Design the bearing eye at the closed end of a hydraulic cylinder that helps carry a robot's arm. Datum: the pin's axis, at mid-width.

- Bearings: two full-complement roller bearings, 50 × 80 × 40 mm, side by side on the pin. Their outer rings are pressed into this part.
- Side room: 80 mm between the fixed faces that hold the inner rings. More than 50 mm from the pin's axis, 7 mm beside the eye is free.
- Barrel: S355 tube. Its end face lies 68 mm from the datum, square to the cylinder's axis. It is 78 mm outside there and widens to 92 mm within 7 mm, which leaves a groove for a weld all round.
- Load: the barrel pulls with up to 97 kN while the eye swings through up to 23 degrees.
- Indoor hall.
- 60 a year.

The eye joins a pressed bearing seat to a welded barrel, so it is S355, which welds without trouble to the same steel.

It is a turned ring, 78 mm wide, which leaves 1 mm to the fixed face on each side. One flat is milled 68 mm from the axis for the barrel. The outside follows from that flat: at 164 mm diameter the chord there is 92 mm long, as wide as the barrel beyond its weld groove. Behind the flat 28 mm of steel remains over the bore.

Across the eye's width a plain ring's flat would be only 78 mm, no wider than the barrel's end. The weld groove would run out of floor on the two sides, where the barrel would overhang by 7 mm, and only about 1,400 mm² of floor would remain. So a ledge on each side widens the flat to 92 mm. It is 60 mm long, for an overhang of 49 mm, and slopes out at 45 degrees from 56 mm off the pin's axis, where the room beside the eye is free. It takes all 7 mm of that room, so the weld is dressed flush there. The groove's floor is whole, about 1,870 mm², and would bear the pull alone at 97,000 / 1,870 = 52 MPa.

A wide rim all round would catch on a fixed face as the cylinder is swung in sideways. The ring is therefore turned 92 mm wide, and its side faces are milled back to 78 mm everywhere but at the ledges.

Elsewhere the ring is 42 mm thick. The pull over both sides is 97,000 / (2 × 42 × 78) = 15 MPa, so the weld's room sets the size, and not strength.

The bore is 79.965 mm, a P7 press fit for the outer rings. Welding would distort it, so it keeps stock until then and is ground last. The ring's round edges have 1 mm chamfers.

CAD program (OpenSCAD, mm):

```openscad
// Cylinder eye.

$fn = 180;

NNF5010 = [50, 80, 40];  // ISO 15: bore, outside diameter, width
EYE_D = 164;
EYE_W = 78;
EYE_FLAT = 68;
LEDGES = [[52, 35], [63, 46], [EYE_FLAT + 1, 46], [EYE_FLAT + 1, -46], [63, -46], [52, -35]];  // x, z: they widen the flat to the barrel's 92, for its weld
LEDGE_LENGTH = 60;
EYE_BORE = NNF5010[1] - 0.035;

// A ring about z, from start to end, with its four edges chamfered.
module sleeve(outer, bore, start, end, edge) {
    ri = bore / 2;
    ro = outer / 2;
    rotate_extrude()
        polygon([
            [ri + edge, start], [ro - edge, start],
            [ro, start + edge], [ro, end - edge],
            [ro - edge, end], [ri + edge, end],
            [ri, end - edge], [ri, start + edge]
        ]);
}

difference() {
    union() {
        sleeve(EYE_D, EYE_BORE, -EYE_W / 2, EYE_W / 2, 1);
        rotate([90, 0, 0])
            linear_extrude(LEDGE_LENGTH, center = true)
                polygon(LEDGES);
    }
    // the flat
    translate([EYE_FLAT, -EYE_D, -EYE_D / 2])
        cube([EYE_D, 2 * EYE_D, EYE_D]);
}
```
